Folded, our welding table is leaned over and pulled along on two small wheels at walking pace. They are used only for moving it: when the table stands, they must hang clear of the floor.

The wheel turns on a fixed steel tube, 11.1 mm in diameter, between fork sides 28.2 mm apart. With the axle as datum, the fork's back plate is 50 mm away and the floor is 63 mm below when the table stands.

The table weighs 17.5 kg. On rough ground one wheel may briefly carry all of it, 17.5 × 9.81 = 172 N. Floors are gritty and often wet, and nobody will oil the wheels regularly. The price of the table is tight. Yearly need: 40,000 wheels.

Light load, low speed and no regular oiling suit a plain plastic wheel running straight on the axle tube. It is moulded in PP, which doesn't rust and needs no separate bearing.

The bore is 11.4 mm in the middle, 0.3 mm over the tube. The hub is 27 mm long, which leaves 0.6 mm at each fork side. As the bore widens toward both ends, a new wheel bears only on a few millimetres in the middle. Over 4 mm the pressure is 172/(11.1 × 4) = 3.9 MPa, still far below the 30 MPa or so at which PP yields, and it falls as the bore wears in.

At 74 mm diameter the wheel clears the fork's back plate by 13 mm and the floor by 26 mm when the table stands. The tread is 21 mm wide, so its edges stay 3.6 mm from the fork.

A solid wheel would cool slowly and sink. Instead a 3.5 mm tread, a 2 mm stiffening ring and the hub stand on a central web 2.5 mm thick. The mould parts through that web, the walls taper 1 degree away from it on both sides and the bore opens by half a degree, so two plain halves make the wheel.

The part in CadQuery (millimetres):

```python
"""Wheel. Tread, ring and hub stand on a central web and lean in from the parting."""

from math import radians, tan
import cadquery as cq

INCH = 25.4
DRAFT = 1
AXLE_D = INCH * 7 / 16
WHEEL_D, WHEEL_W, WHEEL_WALL, WHEEL_WEB, WHEEL_RING_D, WHEEL_RING_W, WHEEL_HUB_D, WHEEL_HUB_W, WHEEL_BORE = 74, 21, 3.5, 2.5, 42, 14, 17.5, 27, AXLE_D + 0.3

slope = tan(radians(DRAFT))


def turned(*points):
    return cq.Workplane("XZ").polyline(points).close().revolve(360, (0, 0, 0), (0, 1, 0))


half = cq.Workplane("XY").circle(WHEEL_D / 2 - 1).extrude(WHEEL_WEB / 2)
for outer, wall, width in ((WHEEL_D, WHEEL_WALL, WHEEL_W), (WHEEL_RING_D, 2, WHEEL_RING_W)):
    lean = width / 2 * slope
    half = half.union(
        turned((outer / 2 - wall, 0), (outer / 2, 0), (outer / 2 - lean, width / 2), (outer / 2 - wall + lean, width / 2))
    )
half = half.faces(">Z").edges(cq.selectors.RadiusNthSelector(-1)).fillet(1.5)

hub = turned((0, 0), (WHEEL_HUB_D / 2, 0), ((WHEEL_HUB_D - WHEEL_HUB_W * slope) / 2, WHEEL_HUB_W / 2), (0, WHEEL_HUB_W / 2))
half = half.union(hub)
half = half.edges().filter(lambda e: e.geomType() == "CIRCLE" and 1 < e.Center().z < WHEEL_WEB).fillet(0.8)

bore = turned((0, 0), (WHEEL_BORE / 2, 0), ((WHEEL_BORE + WHEEL_HUB_W * slope / 2) / 2, WHEEL_HUB_W / 2), (0, WHEEL_HUB_W / 2))
result = half.cut(bore).mirror("XY", union=True)
```
